Parents reach three AA cells through the back of a toy robot's egg-shaped head, and this part closes that opening in the white skin, which is 1.6 mm thick. The opening is 59.8 mm wide and 49 mm high at a plane 25.7 mm ahead of the head's rearmost point, and flares toward the rear by 10° at the sides, 25° at the top and 1° at the bottom. Its corners are rounded to 3.5 mm, and its upper and lower edges run outward by 1° from the sides to the middle, which makes 0.5 mm there; heights are taken at the sides. The cells lie crosswise at 14.6 mm pitch, centred 24.5 mm above the lower edge, with their backs 4.15 mm ahead of that plane. On the centreline, 49.8 mm above the lower edge and 9.3 mm behind the plane, the bay has a boss for a 2.2 mm tapping screw with a 1.6 mm neck. Opening must need a tool, and the screw must stay on the part. The 70 g of cells must stay in through drops from 850 mm. 200,000 a year.

One screw is quickest for the parent, so the lower edge needs a hold of its own. A tab, 8 mm wide, hooks behind the head's wall; the hatch is set in at the bottom, tipped shut and screwed at the top.

The screw's hole is 1.8 mm. That is less than the 2.2 mm thread and more than the 1.6 mm neck, so the screw is turned through once at the factory and then hangs by its neck. Its head lies in a recess.

The skin is 1.8 mm thick and follows the egg, 0.25 mm proud of it on the centreline, with 0.15 mm of gap all round. Two upright ribs, 14 mm each side of the middle, end 0.3 mm behind the cells. In a drop the cells meet these ribs before they can gather speed. The drop itself has to be tested.

White ABS matches the head and is tough. It is injection moulded and gated at the side edge, out of sight. A gate can leave 0.5 mm standing, which would jam in the 0.15 mm gap, so it must be cut flush.

The model, in CadQuery:

```python
"""Hatch. x points forward, y to the left and z up, as in the whole robot.

The opening is measured in the plane x = -25, where its lower edge lies at z = 104.9 at the sides; the head's rearmost point is at x = -50.7.
The head's two halves meet in a seam at y = 0.
"""

from math import cos, pi, radians, sin, sqrt, tan
import cadquery as cq

WALL = 1.6
DRAFT = 1.0
FINE_DRAFT = 0.6
ROOT_R = 0.5
RECESS_D = 4.8
HEAD_X, HEAD_Z = -6.0, 125.5
HEAD_BACK, HEAD_HALF, HEAD_UP, HEAD_DOWN, HEAD_FULL = 44.7, 43.0, 44.8, 31.0, (2.15, 2.3, 2.2)
HOOD = [  # x, half width, bottom, top, and how full the section is: above, below and at the side
    (3, 43.0, 95.0, 169.3, (2.15, 2.3, 2.2)),
    (11, 43.0, 95.5, 166.2, (2.25, 2.5, 2.2)),
    (19, 43.5, 96.0, 162.4, (2.5, 2.9, 2.15)),
    (27, 44.4, 96.3, 159.1, (2.9, 3.4, 2.1)),
    (35, 45.3, 96.3, 156.4, (3.4, 3.6, 2.05)),
    (43, 45.9, 96.2, 154.6, (3.7, 3.6, 2.05)),
    (51, 46.2, 96.0, 153.8, (3.8, 3.6, 2.05)),
]
CELL_D = 14.3
CELL_PITCH = 14.6
BAY_X = -6.5
BAY_Z = 129.4
BAY_HALF = 27.3
BAY_HIGH = 22.0
BAY_WALL = 2.0
HATCH_X, HATCH_FLARE, HATCH_SCREW, HATCH_TAB = -25.0, (10, 25), (-34.3, 154.7), 4.0
HATCH_HOLE = 1.8
CELL_X = BAY_X - CELL_D / 2 - 0.05


def slope(angle):
    return tan(radians(angle))


def rod(at, way, d, length, draft):
    """A peg, boss or hole that starts with diameter d and narrows by its draft."""
    cone = cq.Solid.makeCone(d / 2, d / 2 - length * slope(draft), length, cq.Vector(*at), cq.Vector(*way))
    return cq.Workplane(obj=cone)


def oval_point(half, high, full, angle):
    """On the curve |u| ** n + |v| ** m = 1, with full = (n, m)."""
    c, s, r = cos(radians(angle)), sin(radians(angle)), 1.0
    for _ in range(30):
        r /= (abs(r * c) ** full[0] + abs(r * s) ** full[1]) ** (1 / max(full))
    return half * r * c, high * r * s


def oval(x, half, above, below, full):
    """A section of the head: both sides, without a seam."""
    points = []
    for k in range(17):
        angle = 90 - k * 180 / 16
        y, h = oval_point(half, 1, (full[angle < 0], full[2]), angle)
        points.append(cq.Vector(x, y, HEAD_Z + h * (above if angle > 0 else below)))
    points += [cq.Vector(p.x, -p.y, p.z) for p in points[-2:0:-1]]
    return cq.Wire.assembleEdges([cq.Edge.makeSpline(points, periodic=True, parameters=list(range(33)))])


def head(inset=0.0):
    sections = []
    for angle in (3, 13, 24, 35, 46, 57, 68, 79, 90):
        s, x = sin(radians(angle)), HEAD_X - (HEAD_BACK - inset) * cos(radians(angle))
        sections.append(oval(x, *((size - inset) * s for size in (HEAD_HALF, HEAD_UP, HEAD_DOWN)), HEAD_FULL))
    for x, half, bottom, top, full in HOOD:
        sections.append(oval(x, half - inset, top - HEAD_Z - inset, HEAD_Z - bottom - inset, full))
    return cq.Workplane(obj=cq.Solid.makeLoft(sections))


def hatch(gap=0.0):
    """The flared room of the hatch at the back of the head; its lower edge falls away by the draft."""
    wires = []
    for back in (-5, 32):
        half = BAY_HALF + BAY_WALL + 0.6 + back * slope(HATCH_FLARE[0]) - gap
        low = BAY_Z - BAY_HIGH - BAY_WALL - 0.5 - back * slope(DRAFT) + gap
        top = BAY_Z + BAY_HIGH + BAY_WALL + 0.5 + back * slope(HATCH_FLARE[1]) - gap
        peak = half * slope(DRAFT)
        points = [(-half, low), (0, low - peak), (half, low), (half, top), (0, top + peak), (-half, top)]
        wire = cq.Wire.makePolygon([cq.Vector(HATCH_X - back, y, z) for y, z in points], close=True)
        wires.append(wire.fillet2D(3.5 - gap, [v for v in wire.Vertices() if abs(v.Y) > 1]))
    return cq.Workplane(obj=cq.Solid.makeLoft(wires, True))


def hatch_tab():
    """Points in (x, z) along the inside of the head's wall, under the hatch."""
    def at(inset, z):
        return HEAD_X - (HEAD_BACK - inset) * sqrt(1 - ((HEAD_Z - z) / (HEAD_DOWN - inset)) ** 2), z
    edge = BAY_Z - BAY_HIGH - BAY_WALL - 1.5
    return [at(1.0, edge + 3.6), at(1.0, edge + 0.4), at(1.8, edge + 0.4), at(1.8, edge - 0.9), at(3.0, edge - 0.3), at(3.0, edge + 2.8)]


x, z = HATCH_SCREW
boss = rod((x - 0.05, 0, z), (-1, 0, 0), RECESS_D + 2, 12, -DRAFT)

# ribs that keep the cells in
rib = (
    cq.Workplane("ZY", origin=(CELL_X - CELL_D / 2 - 0.3, 14, BAY_Z))
    .sketch()
    .rect(2 * (CELL_PITCH + 2.5), 1.0)
    .vertices()
    .fillet(0.3)
    .finalize()
    .extrude(30, taper=-FINE_DRAFT)
)
inside = boss.union(rib).union(rib.mirror("XZ")).intersect(head(WALL / 2))

door = head(-0.25).cut(head(WALL - 0.05)).union(inside)
door = (
    door.edges("%BSPLINE")
    .filter(lambda e: e.Length() > 2 * CELL_PITCH and 13 < abs(e.Center().y) < 15)
    .fillet(ROOT_R)
)
door = door.intersect(hatch(0.15))
door = door.union(cq.Workplane("XZ").polyline(hatch_tab()).close().extrude(HATCH_TAB, both=True))
door = door.cut(rod((x - WALL, 0, z), (-1, 0, 0), RECESS_D - 0.3, 14, -DRAFT))
door = door.cut(cq.Workplane("YZ", origin=(x, 0, z)).circle(HATCH_HOLE / 2).extrude(-3))

result = door
```
